- Carries dirty air from a slot in a robot's floor up and back into its dust bin.
- Datum: ground under the body's centre; x rearward, z up (mm).
- Slot: x −31 to −16.5, 71 wide. A ledge round it offers a seat at z 15.
- Outlet plane: x −5 at z 13, leaning 2° forward as it rises. A foam gasket on the bin presses on it: hole 64 × 15, outside 74 × 22.6, centred at z 32.
- Five 2.5 mm screws come up through the chassis floor, whose top is z 13, and end at z 18.3: at (−25, ±49), (−10, 0), (−10, ±29.5).
- Battery bay wall ahead at x −34.4; free height to z 55. From x −9 rearward the outlet passes a notch, 75 wide at its top, z 42.7, and widening downward at 3°.
- 1,400 Pa below the room's pressure; grit, hair, crumbs.
- 100,000 a year.

Crumbs and hair must find no narrow place, so the riser keeps the slot's full 71 × 14.5 mm at its foot and narrows only by draft. At the top it turns rearward, and the outer corner of the bend is rounded to 12 mm.

The outlet is 69.6 × 16.2 mm, larger than the gasket's hole. Round it remains a rim of 2.3 to 2.6 mm, cut to the 2° lean, for the foam to press on. Walls are also about 2.3 mm. Suction loads them little: 0.0014 N/mm² on 71 × 25 mm is 2.5 N.

I mould it in ABS. One core forms the riser from below, and one slide draws the outlet, so the bend needs no second piece.

Five posts reach down to the chassis floor and take the screws, which enter them by 5.3 mm. The hole's lead-in takes 0.4 mm of that and the screw's point 2 mm, so about 2.9 mm of full thread holds in each; against a few newtons of suction that is enough. The two outer posts stand clear of the riser and are tied to it by short webs.

At the riser's full width the outlet would have no side play in its notch: at the outlet's top, z 42.5, both would be 75.0 mm wide, so a duct that is slightly wide or off centre would jam there. From x −10 rearward the outlet is therefore 0.3 mm narrower on each side, 74.4 mm wide at its top. That is still wider than the 74 mm foam, and the rim at its sides measures at least 2.4 mm.

The model, in FreeCAD:

```python
"""Suction duct."""

import math
import FreeCAD as App
import Part
from FreeCAD import Vector

WALL = 3
DRAFT, RIB_DRAFT = 1, 0.6
BELLY_Z = 10
FLOOR_Z = BELLY_Z + WALL
SLOT = (-31, -16.5, 35.5)
MOUTH_SCREWS = [(-25, -49), (-10, -29.5), (-10, 0), (-10, 29.5), (-25, 49)]
BIN_WELL, BIN_LEAN = (-5, 58, 54), 2
INLET = (32, 62, 14)
DUCT_TOP, DUCT_SEAT_Z, DUCT_CORNER_R = 42.5, 15, 1.1
PILOT = {1.7: 1.35, 2.2: 1.75, 2.5: 2, 2.9: 2.3}  # cored holes for thread-forming screws


def tan(degrees):
    return math.tan(math.radians(degrees))


def outline(corners, z=0, inset=0):
    """A closed wire through corners (x, y) or (x, y, radius), moved inward by inset."""
    if sum(a[0] * b[1] - a[1] * b[0] for a, b in zip(corners, [*corners[1:], corners[0]])) < 0:
        corners = corners[::-1]
    points, bends = [Vector(c[0], c[1], z) for c in corners], []
    for k, corner in enumerate(corners):
        arrive = (points[k] - points[k - 1]).normalize()
        leave = (points[(k + 1) % len(points)] - points[k]).normalize()
        half = math.atan2(arrive.cross(leave).z, arrive.dot(leave)) / 2
        inward, convex = Vector(0, 0, 1).cross(arrive + leave).normalize(), math.copysign(1, half)
        tip = points[k] + inward * (inset / math.cos(half))
        radius = max(corner[2] - inset * convex, 0.2) if corner[2:] and corner[2] else 0
        run = radius * abs(math.tan(half))
        middle = tip + inward * (convex * radius * (1 / math.cos(half) - 1))
        bends.append((tip - arrive * run, middle, tip + leave * run))
    edges = []
    for bend, following in zip(bends, [*bends[1:], bends[0]]):
        if (bend[0] - bend[2]).Length > 1e-6:
            edges.append(Part.Arc(*bend).toShape())
        edges.append(Part.LineSegment(bend[2], following[0]).toShape())
    return Part.Wire(edges)


def prism(corners, z0, z1, draft=DRAFT):
    """True to its outline at z0, and drafted toward z1."""
    return Part.makeLoft([outline(corners, z0), outline(corners, z1, abs(z1 - z0) * tan(draft))], True, True)


def rectangle(x0, x1, y0, y1, radius=0):
    return [(x0, y0, radius), (x1, y0, radius), (x1, y1, radius), (x0, y1, radius)]


def block(x0, x1, y0, y1, z0, z1, radius=0, draft=DRAFT):
    return prism(rectangle(x0, x1, y0, y1, radius), z0, z1, draft)


def post(x, y, z0, z1, d, draft=DRAFT):
    """A boss, d across at z0 and drafted toward z1."""
    height = abs(z1 - z0)
    return Part.makeCone(d / 2, d / 2 - height * tan(draft), height, Vector(x, y, z0), Vector(0, 0, z1 - z0))


def pilot(x, y, z0, z1, screw):
    """The hole for a thread-forming screw, with a lead-in at z0."""
    way = math.copysign(1, z1 - z0)
    profile = [(0, z0 - way * 0.1), (screw / 2 + 0.1, z0 - way * 0.1), (PILOT[screw] / 2, z0 + way * 0.4),
               (PILOT[screw] / 2 - abs(z1 - z0) * tan(RIB_DRAFT), z1), (0, z1)]
    return turned(profile).translated(Vector(x, y, 0))


def turned(profile):
    """A profile of (radius, z) corners turned about z."""
    points = [Vector(r, 0, z) for r, z in profile]
    return Part.Face(Part.makePolygon(points + points[:1])).revolve(Vector(0, 0, 0), Vector(0, 0, 1), 360)


def across(corners, y0, y1):
    """A profile of (x, z) corners drawn out from y0 to y1."""
    solid = Part.Face(outline(corners, -y0)).extrude(Vector(0, 0, y0 - y1))
    return solid.rotated(Vector(0, 0, 0), Vector(1, 0, 0), 90)


def mouth(z):
    """The x of the bin well's front wall at height z."""
    return BIN_WELL[0] - (z - FLOOR_Z) * tan(BIN_LEAN)


DUCT_SILL_Z = INLET[0] - INLET[2] / 2 - 1


def duct_outlet():
    outlet = block(0.7 - SLOT[2], SLOT[2] - 0.7, DUCT_SILL_Z, DUCT_TOP - 2.3, -4, SLOT[1] - 1, DUCT_CORNER_R + 0.2)
    return outlet.rotated(Vector(0, 0, 0), Vector(1, 1, 1), 120)  # x to y, y to z, z to x


x0, x1, y = SLOT
sill = DUCT_SILL_Z

duct = across([(x0 - 2.3, DUCT_SEAT_Z), (x1 + 2.1, DUCT_SEAT_Z), (x1 + 2.3, sill - 2.3, DUCT_CORNER_R),
               (mouth(sill - 2.3), sill - 2.3), (mouth(DUCT_TOP), DUCT_TOP), (x0 - 1.8, DUCT_TOP, 14)], -40, 40)
sides = block(-50, -10, -y - 2.3, y + 2.3, DUCT_SEAT_Z, 50, draft=RIB_DRAFT).fuse(
    block(-20, 10, -y - 2, y + 2, DUCT_SEAT_Z, 50, draft=RIB_DRAFT)).removeSplitter()  # the outlet is narrower, for side play in its notch
duct = duct.common(sides)

bosses = [post(sx, sy, sill - 1.5, FLOOR_Z, 5.4) for sx, sy in MOUTH_SCREWS[1:4]]
bosses += [post(sx, sy, FLOOR_Z, 20, 5.8) for sx, sy in MOUTH_SCREWS[::4]]
ribs = [block(sx - 1.2, sx + 1.2, math.copysign(SLOT[2] + 1, sy), sy, DUCT_SEAT_Z, 19.5) for sx, sy in MOUTH_SCREWS[::4]]
duct = duct.multiFuse(bosses + ribs).removeSplitter()

elbow = across([(x0, DUCT_SEAT_Z - 1), (x1, DUCT_SEAT_Z - 1), (x1 - 0.4, DUCT_TOP - 2.3), (x0 + 0.4, DUCT_TOP - 2.3, 12)], -40, 40)
elbow = elbow.common(block(-50, 10, -y, y, DUCT_SEAT_Z - 1, 50, draft=RIB_DRAFT)).Solids[0]
# the edges round both side walls, except at the open bottom
side_edges = [e for e in elbow.Edges if abs(e.CenterOfMass.y) > 1 and e.CenterOfMass.z > DUCT_SEAT_Z - 0.9]
duct = duct.cut(elbow.makeFillet(DUCT_CORNER_R, side_edges))
duct = duct.cut(duct_outlet())
for sx, sy in MOUTH_SCREWS:
    duct = duct.cut(pilot(sx, sy, FLOOR_Z, 21, 2.5))

result = duct.removeSplitter()
Part.show(result)
```
